The upper of two crossed arms in a ceiling scissor clamp lies against the underside of a T-bar (the datum) and hooks both edges of its flange, which is 23.8 to 25.4 mm wide with edges up to 1.5 mm thick that must pass freely; tiles limit it to 5 mm above the datum. On the pivot axis a screw head, 15 mm across and 1.8 mm high, must stay below the datum, its 8 mm square neck (corner radius 1 mm) must not turn under 2 N m, and 1,300 N presses this arm on to the lower arm's 20 mm wide seat, 3.1 mm down. The lower arm's flat top is 2.2 mm down and springs up 1.2 mm, and its upright walls, 13.25 mm off its centreline and 15.5 to 47.5 mm out, must pass when the arms close 3° beyond parallel; 20,000 a year, used indoors.

Between the bar and the sprung lower arm there is 2.2 − 1.2 = 1.0 mm, so I use 0.9 mm C45 strip. It is stamped annealed in a progressive die, which 20,000 a year pays for, then hardened and zinc plated.

A cup 2.2 mm deep puts its underside on the seat 3.1 mm down and leaves the screw head 0.4 mm below the bar. The cup's floor is 16 mm across for the 15 mm head, and an 8.2 mm square hole keys the neck.

Each end has a channel 3 mm high, with 26.5 mm between the walls. Two bends of 1.35 mm, 1.5 times the thickness, would leave only 0.3 mm of flat between them, so the edge is one round fold of 1.5 mm inside radius. A dimple 1.4 mm deep leaves 1.6 mm, which clears the thickest edge. The lips top out 3.9 mm above the datum.

Opposite each lip the edge slants away at 28°. A straight edge would meet the lower arm's walls at about 0.7° past parallel.

CAD program (CadQuery, mm):

```python
"""Upper blade: the strip's underside is on z = 0, so the datum, the T-bar's underside, is at z = SHEET."""

from math import radians, tan
import cadquery as cq

SHEET = 0.9
BEND_R = 1.5 * SHEET
BLADE_L = 95
BLADE_W = 25.4
CHANNEL_W = 26.5  # between the walls
SLANT_Y = 12.5  # where the edge opposite a lip starts to fall away
SLANT_ANGLE = 28
SLANT_R = 20
CORNER_R = 5
LIP_L = 32
LIP_W = 10.4  # from the outside of the wall
UPPER_GAP = 3  # under the lip; its dimple passes the thickest rolled edge
HEM_R = UPPER_GAP / 2  # the upper wall is too low for two bends, and is one round fold
RUNOUT = 2  # beside each wall the edge runs in to the start of the bend
DIMPLE_X, DIMPLE_Y = 7.5, 30.5
DIMPLE_D, DIMPLE_H = 3, 1.4  # at the tip, and deep
CUP_D = 16  # at the floor
CUP_H = 2.2
FORM_R, ROOT_R = BEND_R, 0.4  # outside and inside the corners of cup and dimples
PIVOT_D = 8  # the screw's square neck, across flats
SQUARE_R = 1
PIVOT_HOLE = PIVOT_D + 0.2  # square in the upper blade, round in the lower
EDGE_X, WALL_X, END_Y = BLADE_W / 2, CHANNEL_W / 2, BLADE_L / 2
LIP_X, LIP_Y = WALL_X + SHEET - LIP_W, END_Y - LIP_L
TIP_X = (END_Y - SLANT_Y) * tan(radians(SLANT_ANGLE)) - EDGE_X


def rounded(points, corners):
    """A polygon with some of its corners rounded, given as pairs of point and radius."""
    sketch = cq.Sketch().polygon([*points, points[0]])
    for point, radius in corners:
        sketch.reset().vertices(cq.selectors.NearestToPointSelector(point)).fillet(radius)
    return sketch.reset()


def emboss(sheet, floor_d, depth, origin=(0, 0, 0)):
    """Press a round hollow with walls at 45 degrees down into sheet whose underside is at the origin."""
    floor, mouth = floor_d / 2, floor_d / 2 + depth
    rim = mouth + FORM_R / 2
    under = [(0, -depth), (floor, -depth), (mouth, 0), (rim, 0)]
    over = [(r, z + SHEET) for r, z in under]
    section = rounded(
        [*under, *reversed(over)],
        [(under[1], FORM_R), (over[2], FORM_R), (under[2], ROOT_R), (over[1], ROOT_R)],
    )
    hollow = cq.Workplane("XZ", origin=origin).placeSketch(section).revolve(360, (0, 0), (0, 1))
    opening = cq.Workplane("XY", origin=origin).circle(rim).extrude(SHEET)
    return sheet.cut(opening).union(hollow)


def channel():
    """The wall and dimpled lip at one end of the blade."""
    top = UPPER_GAP + 2 * SHEET
    fold_x = WALL_X - HEM_R
    root = fold_x - SHEET
    hook = (
        cq.Workplane("XZ", origin=(0, END_Y, 0))
        .moveTo(root, 0)
        .lineTo(fold_x, 0)
        .threePointArc((WALL_X + SHEET, top / 2), (fold_x, top))
        .lineTo(LIP_X, top)
        .lineTo(LIP_X, top - SHEET)
        .lineTo(fold_x, top - SHEET)
        .threePointArc((WALL_X, top / 2), (fold_x, SHEET))
        .lineTo(root, SHEET)
        .close()
        .extrude(LIP_L)
        .edges("|Z")
        .edges("<X")
        .fillet(CORNER_R)
    )
    return emboss(hook, DIMPLE_D, DIMPLE_H, (DIMPLE_X, DIMPLE_Y, top - SHEET))


def blade():
    """A blade whose channels lie at +x +y and at -x -y."""
    fold_x = WALL_X - HEM_R
    half = [(EDGE_X, LIP_Y - RUNOUT), (fold_x, LIP_Y), (fold_x, END_Y), (TIP_X, END_Y), (-EDGE_X, SLANT_Y)]
    other = [(-x, -y) for x, y in half]
    outline = rounded(
        [*half, *other],
        [
            (half[0], CORNER_R),
            (half[3], CORNER_R),
            (other[0], CORNER_R),
            (other[3], CORNER_R),
            (half[4], SLANT_R),
            (other[4], SLANT_R),
        ],
    )
    strip = emboss(cq.Workplane("XY").placeSketch(outline).extrude(SHEET), CUP_D, CUP_H)
    hook = channel()
    return strip.union(hook).union(hook.rotate((0, 0, 0), (0, 0, 1), 180))


pivot_hole = (
    cq.Workplane("XY")
    .rect(PIVOT_HOLE, PIVOT_HOLE)
    .extrude(-CUP_H)
    .edges("|Z")
    .fillet(SQUARE_R)
)

result = blade().mirror("YZ").cut(pivot_hole)
```
